We need the upright in the middle of each long side of a machine cabinet. It stands between a lower and an upper rail, both 40 mm deep, whose facing sides are 525 mm apart. Each rail has two holes for M8 screws, 20 mm to either side of the post's middle along the wall. The screws reach 26 mm into the post.

A door closes against each side of it. The two door openings leave 80 mm of wall between them. Each door's catch has a 7.8 mm tongue and an M6 nut for a standard 8 mm groove, on a line 20 mm behind the cabinet's outer face. The height of the catch is set at assembly. One post also takes an M8 earth screw on its inner face.

The upper rail may press down with 1.5 kN. Indoor use. We build 60 a year.

The catches decide the section. They want an 8 mm groove in both narrow sides at any height, and slotted 40 x 80 profile in 6063-T6 has one there, 20 mm from the outer face. It also fills the 40 mm depth and the 80 mm of wall exactly. A plain tube would need tapped plates for the catches and for the earth screw.

The post is sawn to 525 mm. The profile has two bores of 6.8 mm, 40 mm apart, which is the tapping size for M8 and matches the rails' holes. Each end is therefore only tapped, 30 mm deep for screws that reach 26 mm. No bracket or weld is needed.

Strength is no issue: 1.5 kN on about 1400 mm² of section is 1 MPa.

The part in CadQuery (millimetres):

```python
"""Mid post."""

import cadquery as cq

SIDES = (-1, 1)
CORE = {3: 2.5, 4: 3.3, 5: 4.2, 6: 5, 8: 6.8, 10: 8.5, 12: 10.2, 16: 14}
FRAME_Z = 110
DECK_Z = 810
DECK_T = 15
PROFILE_W, PROFILE_H, PROFILE_R = 40, 80, 3
SLOT_W, SLOT_LIP, SLOT_ROOM, SLOT_DEEP = 8.2, 4.5, 20, 12.2
CORE_AT = PROFILE_W / 2
FRAME_TOP = DECK_Z - DECK_T
POST_L = FRAME_TOP - FRAME_Z
OPENING_H = POST_L - 2 * PROFILE_H


def profile_section():
    """Slotted profile 40 x 80, slot 8."""
    lip, floor = CORE_AT - SLOT_LIP, CORE_AT - SLOT_DEEP
    half = [(SLOT_W / 2, CORE_AT + 1), (SLOT_W / 2, lip), (SLOT_ROOM / 2, lip), (SLOT_ROOM / 2, 13), (4.8, floor)]
    slot = half + [(-x, y) for x, y in reversed(half)]
    slots_at = [
        cq.Location((0, s * CORE_AT, 0), (0, 0, 1), a) for s in SIDES for a in (90, -90, 90 - 90 * s)
    ]
    void = [(lip, 7), (11, 7), (5.8, SLOT_DEEP), (-5.8, SLOT_DEEP), (-11, 7), (-lip, 7)]
    void += [(-x, -y) for x, y in void]
    return (
        cq.Sketch()
        .rect(PROFILE_W, PROFILE_H)
        .vertices()
        .fillet(PROFILE_R)
        .reset()
        .push(slots_at)
        .polygon(slot + slot[:1], mode="s")
        .reset()
        .polygon(void + void[:1], mode="s")
        .rarray(PROFILE_W - 10, PROFILE_H - 10, 2, 2)
        .rect(5, 5, mode="s")
        .reset()
        .push([(0, -CORE_AT), (0, CORE_AT)])
        .circle(CORE[8] / 2, mode="s")
        .reset()
    )


def tap_cores(body, length, cores=(-CORE_AT, CORE_AT), depth=30):
    taps = cq.Workplane("XY").pushPoints([(0, y) for y in cores]).circle(8 / 2).extrude(depth)
    return body.cut(taps).cut(taps.translate((0, 0, length - depth)))


post = cq.Workplane("XY").placeSketch(profile_section()).extrude(OPENING_H)
post = tap_cores(post, OPENING_H)

result = post
```
